- Joins two crossed servos into one block, used at the right hip and right shoulder of a walking robot.
- Datum: the lower servo's output axis, along x; z up.
- Lower servo: case 39 × 20 × 35 mm, mounting face at x = 29.25, tail toward −y. Case screws at y = 6.5, tail inserts at y = −23.5, both at z = ±6.5; all M2. Round the shaft a gear boss, 12 mm across and 1.2 mm high. Shaft 5.8 mm, 5.4 mm long.
- Opposite side: an M3 clinch nut on the same axis carries a pivot screw. Its head stands 1.5 mm in from the wall.
- A fork swings round the block, with inner faces at x = −12.4 and 32.45.
- Upper servo: its case fills x = −10 to 29 and z = 10.4 to 30.4. Its lid has a top face at z = 32.8, with M2 threads at x = −6.3 and 25.3, y = 4 and −23.
- Stall torque 1.3 N·m. Each screw clamps with 250 N, at friction 0.2.
- 400 a year.

A U with inturned lips goes round both servos and lands on the lid's four threads. It is 1.2 mm 5052 aluminium, laser cut and folded.

The walls stand 39.5 mm apart, for the upper servo's 39 mm case with 0.25 mm a side. The floor lies 10.4 mm under the lower axis, 0.4 mm clear of the case. Inside, with the clinch nut's 1.5 mm head in place, the lower servo can draw back only 39.5 − 35 − 1.5 = 3.0 mm: enough for its 1.2 mm boss, but less than its shaft's 5.4. So the boss hole opens to the wall's edge by a 6.2 mm slot.

Two case screws and two tail screws hold that servo: 2 × 250 × 0.2 × (9.2 + 24.4) mm = 3.4 N·m before it slips, against 1.3 at stall. The other wall has a 4.2 mm hole for the clinch nut.

The walls are waisted to 22 mm and pierced by a 13 mm hole. If one wall took all the stall torque there, it would see about 17 MPa.

CAD program (CadQuery, mm):

```python
"""Cradle B. The origin lies 20.4 above the lower servo's output axis. Drawn as its mirror image, cradle A, and mirrored at the end."""

import math

import cadquery as cq

X = cq.Vector(1, 0, 0)
Z = cq.Vector(0, 0, 1)
T = 1.2
BEND_R = 1.2
B = BEND_R + T  # from a fold's outer corner to where the wall is flat
FOLD_HOLE, FOLD_PITCH = 1.6, 9.5  # the row of holes that marks each fold
CLEAR = 2.2
COLLAR_H = 0.8
CLINCH_HOLE = 4.2  # seat of an M3 self-clinching nut
TIP_ROOM = COLLAR_H + 0.4  # between a servo and a wall that screws come through
FOLD_PLAY = 0.25  # between a servo and each of two folded walls
CASE_PLAY = 0.4  # between a servo and the floor or servo that lies along it: its boss and screws alone place it
SERVO_L = 39
SERVO_W = 20
HALF = SERVO_W / 2  # also from the output to the near end
TAIL = SERVO_L - HALF
BOSS_HOLE = 12.2
SLOT_W = 6.2  # lets the lower servo's shaft into the one-piece U
POST_IN = 3.5
MOUNTS = [(POST_IN - HALF, k * (HALF - POST_IN)) for k in (-1, 1)]  # the servo's two case screws beside the output, exchanged for longer ones, also clamp the wall
INSERT_X = 23.5
TAIL_MOUNTS = [(INSERT_X, y) for _, y in MOUNTS]
CHEEK_R = 11.5
CROSS = SERVO_W + CASE_PLAY
NEAR, FAR = -HALF - FOLD_PLAY, TAIL + FOLD_PLAY
MID = (NEAR + FAR) / 2
BESIDE = HALF + CASE_PLAY  # from a servo's output to a wall along its flank
LID_Z, FLOOR_Z = HALF + TIP_ROOM, -CROSS - BESIDE
LID_SCREWS = [(MID + i * 15.8, MID + j * 13.5) for i in (-1, 1) for j in (-1, 1)]
LIP_REACH = 12.8  # from the middle of the lid to the edge of each lip


def holes(plate, diameter, *places):
    return plate.pushPoints(places).circle(diameter / 2).cutBlind(T)


def servo_seat(plate, at):
    """The hole for a servo's gear boss, with the slot that leads to it, and those for its two upper case screws and its tail screws."""
    u, v = at
    plate = holes(plate, BOSS_HOLE, at)
    plate = holes(plate, CLEAR, *[(u + x, v + y) for x, y in MOUNTS + TAIL_MOUNTS])
    slot_l = CHEEK_R + 2
    return plate.pushPoints([(u - slot_l / 2, v)]).rect(slot_l, SLOT_W).cutBlind(T)


def fold(start, end, one, other, pitch=FOLD_PITCH):
    """A right-angled fold with its row of holes, along the outer corner from start to end. one, other: the ways in which its two walls leave it."""
    start, end = cq.Vector(*start), cq.Vector(*end)
    length, along = (end - start).Length, (end - start).normalized()
    centre = (start + end) * 0.5 + (one + other) * B
    c = math.sqrt(0.5)
    bend = (
        cq.Workplane(cq.Plane(centre, one, one.cross(other)))
        .moveTo(-BEND_R, 0)
        .lineTo(-B, 0)
        .threePointArc((-B * c, -B * c), (0, -B))
        .lineTo(0, -BEND_R)
        .threePointArc((-BEND_R * c, -BEND_R * c), (-BEND_R, 0))
        .close()
        .extrude(length / 2, both=True)
    )
    count = int((length - 5) // pitch) + 1
    for k in range(count):
        spot = centre + along * ((k - (count - 1) / 2) * pitch)
        bend = bend.cut(cq.Solid.makeCone(FOLD_HOLE / 2 - 0.35, FOLD_HOLE / 2 + 0.35, B + 0.6, spot, (one + other) * -1))  # folding flares each hole
    return bend


def cradle(inner, outer, output, vents):
    """A U that holds the lower servo, with lips that lie on the lid. output: the wall that carries the servo. vents: the other wall's holes, by size."""
    top, bottom = LID_Z + T - BEND_R, FLOOR_Z + BEND_R
    first, last = -9, 28
    middle = (inner + outer) / 2
    window = (
        cq.Workplane("XY", origin=(middle, MID, FLOOR_Z - T))
        .rect(30, 28)
        .extrude(T)
        .edges("|Z")
        .fillet(11)
    )
    piece = (
        cq.Workplane("XY", origin=(middle, (first + last) / 2, FLOOR_Z - T))
        .rect(outer - inner - 2 * BEND_R, last - first)
        .extrude(T)
        .cut(window)
    )
    for wall, way in ((inner, X), (outer, X * -1)):
        corner = wall - way.x * T
        plate = (
            cq.Workplane("YZ", origin=(min(wall, corner), 0, 0))
            .polyline([
                (first, top), (first, top - 1), (-6.5, top - 1.5), (-1.5, 2.5), (-1.5, -5), (-HALF, -12.5), (-HALF, bottom), (last, bottom),
                (last, -12), (20.5, -5), (20.5, 2.5), (25.5, top - 1.5), (last, top - 1), (last, top),
            ])
            .close()
            .extrude(T)
            .edges("|X")
            .edges(cq.selectors.BoxSelector((-50, -50, -13), (50, 50, 3)))
            .fillet(2)
        )
        plate = holes(plate, 4.5, (MID - 5.2, 5.4), (MID + 5.2, 5.4))
        plate = holes(plate, 13, (MID, -6))
        if wall == output:
            plate = servo_seat(plate, (0, -CROSS))
            plate = holes(plate, 12, (18, -CROSS))
        else:
            plate = holes(plate, CLINCH_HOLE, (0, -CROSS))
            for diameter, places in vents.items():
                plate = holes(plate, diameter, *places)

        root, edge = wall + way.x * BEND_R, MID - way.x * LIP_REACH
        lip = (
            cq.Workplane("XY", origin=(0, 0, LID_Z + T))
            .polyline([(root, first), (edge, first), (edge, last), (root, last)])
            .close()
            .extrude(T)
            .edges("|Z and >X" if way.x > 0 else "|Z and <X")
            .fillet(2)
        )
        lip = holes(lip, CLEAR, *[s for s in LID_SCREWS if (MID - s[0]) * way.x > 0])

        lower = fold((corner, first, FLOOR_Z - T), (corner, last, FLOOR_Z - T), way, Z)
        upper = fold((corner, first, LID_Z + 2 * T), (corner, last, LID_Z + 2 * T), way, Z * -1)
        piece = piece.union(lower).union(plate).union(upper).union(lip)
    return piece


def make_cradle_a():
    return cradle(NEAR, FAR, output=FAR, vents={4.5: [(8.5, -23.5), (15.5, -23.5), (23.5, -23.5)], 3.5: [(-6.5, -24)], 1.8: [(19.5, -19)]})


piece = make_cradle_a()

result = piece.mirror("XZ")
```
